- One of two parallel strips that hold a sensor bar out in front of a racing robot.
- Datum: the front M2 screw, which comes up from the sensor bar as a stud and takes a nut on top.
- Rear M2 screw: 125 mm behind the datum. It comes up from under the main board and takes a washer and lock nut; it should stay put before the nut is on.
- A cross piece 7 mm wide is glued underneath, centred 64 mm behind the datum.
- The club wants to try a shorter setting, near 100 mm between screws.
- Load: 0.2 N upward at the front screw, with under 1 mm of bending.
- 4 a year; the shop does not work carbon fibre.

Stiffness for little mass decides this strip. In 7075 aluminium, 7.5 x 1.5 mm, it bends 0.2 × 125³ / (3 × 71,700 × 2.11) = 0.86 mm and weighs about 4 g. FR4 of that section would bend about 3 mm.

It is a flat part, so it is laser-cut from sheet, then drilled, tumbled and anodised. The front hole is 2.2 mm, to drop over the stud. The rear hole is tapped M2: nearly four threads in 1.5 mm hold the screw while the washer and nut go on.

Three spare 2.5 mm holes lie 23.5, 75 and 112.5 mm behind the front screw. The first gives the shorter setting, 101.5 mm. At the hole nearest the rear 5 mm of width is left, which yields at about 8 N on the nose, forty times the running load. The front end is pointed and rounded; the rear end is square.

CAD program (CadQuery, mm):

```python
"""Boom strip. Origin at the front screw."""

import cadquery as cq

M2 = 2
M2_CLEAR = 2.2
BOOM_L = 125
STRIP_W, STRIP_T, STRIP_NOSE, STRIP_TAIL = 7.5, 1.5, 4.2, 3.5
SPARE_HOLES, SPARE_D = (23.5, 75, 112.5), 2.5  # behind the front screw

half, shoulder = STRIP_W / 2, STRIP_W / 2 - STRIP_NOSE
strip = (
    cq.Workplane("XY")
    .polyline([(-STRIP_NOSE, 0), (shoulder, -half), (BOOM_L + STRIP_TAIL, -half), (BOOM_L + STRIP_TAIL, half), (shoulder, half)])
    .close()
    .extrude(STRIP_T)
)
strip = strip.edges("|Z").filter(lambda e: abs(e.Center().x - shoulder) < 0.01).fillet(5)
strip = strip.edges("|Z and <X").fillet(1)
strip = (
    strip.faces(">Z").workplane(origin=(0, 0, 0))
    .pushPoints([(0, 0)])
    .hole(M2_CLEAR)
    .pushPoints([(BOOM_L, 0)])
    .hole(M2)  # tapped M2, so that the rear screw holds it before the lock nut goes on
    .pushPoints([(x, 0) for x in SPARE_HOLES])
    .hole(SPARE_D)
)

result = strip
```
